This piece closes the back, the left end and the upper right end of a transformer cage. Coordinates in mm start at the cage's front left corner on the shelf, x right, y back, z up. The cage measures 470 x 180 x 195.

- The top-and-front piece is joined to it permanently. Its 14 mm laps lie against our inner faces along the top edges and the front vertical edges.
- Chassis: M4 screws at z 9.5, behind at x 23, 129, 236 and 445, at the left at y 24 and 119. Its lips are 17.5 high.
- The chassis' connector wall spans x 465.7 to 468.2, up to z 90. Connectors take up its face below z 60.
- An M4 earth stud enters from outside at x 420, z 70 in the back.

For service the finished cover rises 25, then moves 18 forward. About 100 W must escape by convection, and a 12 mm finger must stay out. Quantity: 100 a year, for indoor use.

Removal settles the outline. Once the cover is up 25 mm, its back moves forward past the connector wall. Below z 80 the back therefore stops at x 464, which is 1.7 mm inside that wall. The right flap starts at z 80, above the connectors, and overlaps the 90 mm wall by 10 mm.

Back, left end and flap fold from one blank of 0.8 mm DC01 with two bends. The end is shallower than the back is long, so an ordinary brake can do it. The turret punches 4 mm vents on a 4.8 mm pitch, 62% open. It leaves plain metal along the bends and round each screw and weld spot.

Spot welds through the other piece's laps join the two. Zinc plating follows, so the welds are covered too. Screw holes are 5.5 mm for M4, and the earth stud passes through a hole of the same size.

The model, in build123d:

```python
"""Cover back. Back, left end and the flap over the connector wall, folded from one blank."""

from itertools import pairwise
from build123d import *
from build123d.topology import SkipClean

LENGTH, DEPTH, HEIGHT = 470, 180, 195
COVER_T = 0.8  # sheet and inside bend radius
COVER_BEND = 2 * COVER_T
COVER_HOLE = 5.5
SKIRT_Z, FLAP_Z = 1.5, 80  # lower edge of the walls
SEAM_Z = HEIGHT - COVER_T
LAP = 14
SPOT_IN, SPOT_X, SPOT_Y, SPOT_Z = 9, range(25, LENGTH, 60), (40, 100, 160), ((30, 80, 130, 180), (100, 140, 180))  # spot welds
NOTCH_X = LENGTH - 6  # under the flap the back ends short, to pass inside the connector wall
PERF_D, PERF_PITCH, PERF_ROW = 4, 4.8, 4.2
PERF_EDGE = 3.2  # hole centre to a cut edge; whole holes only
PERF_BEND = 5.8  # hole centre to the outer face of a bend
PERF_LAND = 2.8  # plain metal round screw holes and spot welds
PERF_BAND = 12  # rows in one band of the field
SCREW_Z = 9.5
LIP_SCREWS = [(x, SCREW_Z) for x in (23, 129, 236, 445)]
END_SCREWS = [(y, SCREW_Z) for y in (24, 119)]
COVER_EARTH = (420, 70)
X = Vector(1, 0, 0)
Y = Vector(0, 1, 0)


def area(u0, v0, u1, v1):
    return Face(Wire.make_polygon([(u0, v0), (u1, v0), (u1, v1), (u0, v1)]))


def spaced(low, high, step):
    count = int((high - low) / step)
    return [(low + high) / 2 + (i - count / 2) * step for i in range(count + 1)]


class Wall:
    """A flat wall of the cage; bent tells which of its edges (u0, v0, u1, v1) run into a bend."""

    def __init__(self, box, bent=(0, 0, 0, 0), screws=(), screw_hole=COVER_HOLE, spots=(), window=None, level_rows=False):
        self.box, self.screws, self.screw_hole, self.window = box, screws, screw_hole, window
        self.lands = [(*at, screw_hole) for at in screws] + [(*at, 0) for at in spots]
        margin = [PERF_BEND - COVER_BEND if b else PERF_EDGE for b in bent]
        steps = (PERF_PITCH / 2, PERF_ROW) if level_rows else (PERF_ROW, PERF_PITCH / 2)
        us, vs = (spaced(box[k] + margin[k], box[k + 2] - margin[k + 2], steps[k]) for k in (0, 1))
        self.vents = [(u, v) for i, u in enumerate(us) for v in vs[i % 2::2] if self.has_room(u, v)]
        u0, v0, u1, v1 = box
        lanes = [row - PERF_ROW / 2 for row in (vs if level_rows else us)[PERF_BAND::PERF_BAND]]
        if level_rows:
            self.bands = [(u0, a, u1, b) for a, b in pairwise([v0, *lanes, v1])]
        else:
            self.bands = [(a, v0, b, v1) for a, b in pairwise([u0, *lanes, u1])]

    def has_room(self, u, v):
        if self.window and all(self.window[k] - PERF_EDGE < c < self.window[k + 2] + PERF_EDGE for k, c in enumerate((u, v))):
            return False
        return all(abs(complex(u - a, v - b)) > (PERF_D + d) / 2 + PERF_LAND for a, b, d in self.lands)

    def sheet(self):
        with BuildSketch() as blank:
            add(area(*self.box))
            if self.window:
                add(area(*self.window), mode=Mode.SUBTRACT)
            for at in self.screws:
                with Locations(at):
                    Circle(self.screw_hole / 2, mode=Mode.SUBTRACT)
        strips = []
        for band in self.bands:
            for face in (blank.sketch & area(*band)).faces():
                box = face.bounding_box()
                holes = [Wire.make_circle(PERF_D / 2, Plane((u, v))) for u, v in self.vents if box.min.X < u < box.max.X and box.min.Y < v < box.max.Y]
                strips.append(Solid.extrude(Face(face.outer_wire(), face.inner_wires() + holes), (0, 0, COVER_T)))
        return joined(*strips)


def joined(first, *others):
    with SkipClean():
        return first.fuse(*others, glue=True)


LEFT_SPOTS, RIGHT_SPOTS = ([(SPOT_IN, z) for z in heights] + [(y, HEIGHT - SPOT_IN) for y in SPOT_Y] for heights in SPOT_Z)
END_WALL = Wall((COVER_T, SKIRT_Z, DEPTH - COVER_BEND, SEAM_Z), (0, 0, 1, 0), END_SCREWS, spots=LEFT_SPOTS, level_rows=True)
RIGHT_WALL = Wall((COVER_T, FLAP_Z, DEPTH - COVER_BEND, SEAM_Z), (0, 0, 1, 0), spots=RIGHT_SPOTS, level_rows=True)
BACK_WALL = Wall((COVER_BEND, SKIRT_Z, LENGTH - COVER_BEND, SEAM_Z), (1, 0, 1, 0), [*LIP_SCREWS, COVER_EARTH],
                 spots=[(x, HEIGHT - SPOT_IN) for x in SPOT_X], window=(NOTCH_X, 0, LENGTH, FLAP_Z))


def fold(start, end, first, second, lap=False):
    """A bend about the line from start to end, between walls that look toward first and second; the second may be only a lap."""
    start, end = Vector(start), Vector(end)
    with BuildPart() as bend:
        with BuildSketch(Plane((start + end) / 2, first, first.cross(second))):
            Circle(COVER_BEND)
            Circle(COVER_T, mode=Mode.SUBTRACT)
            Rectangle(COVER_BEND, COVER_BEND, align=Align.MIN, mode=Mode.INTERSECT)
            if lap:
                add(area(COVER_BEND - LAP, COVER_T, 0, COVER_BEND))
        extrude(amount=(end - start).length / 2, both=True)
    return bend.part


left, _, right, _ = BACK_WALL.box
y = DEPTH - COVER_BEND
edges = [fold((x, y, low), (x, y, SEAM_Z), Y, side) for x, low, side in ((left, SKIRT_Z, -X), (right, FLAP_Z, X))]

result = joined(*edges, Plane.XZ.offset(-DEPTH) * BACK_WALL.sheet(), Plane.YZ * END_WALL.sheet(), Plane.YZ.offset(LENGTH - COVER_T) * RIGHT_WALL.sheet())
```
